Your part is the pressure tube in which the piston of a robot's counterbalance runs. Measure from the inner face of the head plate, back along the axis.

The head has a recess 80.2 mm wide and 4 mm deep, into which the tube is welded. The piston is made for a 60 mm bore and is 44 mm long. Its front face travels from 32 to 278 mm, and a screw head stands 23 mm behind its rear face. Oil fills the space between piston and head at up to 310 bar. Behind the piston is air.

A ring-shaped cap with eight M5 screws on a 70 mm circle closes the far end. It catches the piston if the unit is charged off the robot, with 27 kN. Two accumulators stand alongside and leave a radius of 42 mm. The piston's seal is pushed in from the far end. Yearly need: 300.

S355 cylinder tube, 80 mm outside and 60 mm inside, can be bought, sawn to length and welded. It leaves 2 mm to the accumulators.

At 310 bar the hoop stress at the bore is 31 x (40² + 30²) / (40² - 30²) = 111 MPa, less than a third of the yield stress. The 10 mm wall also has to hold the M5 threads, which take 27 / 8 = 3.4 kN each if the cap catches the piston.

The tube reaches 345 mm back from the head's face, which is the rearmost piston position plus its screw head. Another 4 mm sit in the head's recess. The threads are 12 mm deep and stay clear of the length that the seal sweeps.

The far end opens to 61.8 mm over 4 mm, so the seal slides in uncut. The bore is honed after welding, which would otherwise distort it.

The part in CadQuery (millimetres):

```python
"""Balancer barrel. z = 0 is the head's inner face; the tube runs back from it toward -z, and into the head's recess toward +z."""

import math
import cadquery as cq


def polar(radius, angle, centre=(0, 0)):
    return centre[0] + radius * math.cos(math.radians(angle)), centre[1] + radius * math.sin(math.radians(angle))


def ring(pitch_d, count, first=0, centre=(0, 0)):
    return [polar(pitch_d / 2, first + 360 * k / count, centre) for k in range(count)]


PITCH = {3: 0.5, 4: 0.7, 5: 0.8, 6: 1, 8: 1.25, 10: 1.5, 12: 1.75, 16: 2, 20: 2.5, 24: 3}
SEAL_LEAD = (1.4, 4)
BORE_D = 60
BARREL_D = 80
BARREL_L = 345
BARREL_SEAT = 4
BARREL_SCREWS = ring(70, 8, 22.5)


def tapped(points, m, a, b):
    """A blind one is drilled three pitches deeper."""
    deep, p = b - a, PITCH[m]
    core = round(m - p + 0.01, 1)
    holes = cq.Workplane("XY", origin=(0, 0, a)).pushPoints(points)
    thread = holes.circle(m / 2).extrude(deep)
    drill = holes.circle(core / 2).extrude(deep + 3 * p)
    return thread.union(drill)


barrel = (
    cq.Workplane("XZ")
    .polyline([
        (BARREL_D / 2, -BARREL_L),
        (BARREL_D / 2, BARREL_SEAT),
        (BORE_D / 2, BARREL_SEAT),
        (BORE_D / 2, SEAL_LEAD[1] - BARREL_L),
        ((BORE_D + 1.8) / 2, -BARREL_L),
    ])
    .close()
    .revolve(360, (0, 0, 0), (0, 1, 0))
    .cut(tapped(BARREL_SCREWS, 5, -BARREL_L, 12 - BARREL_L))
)

result = barrel
```
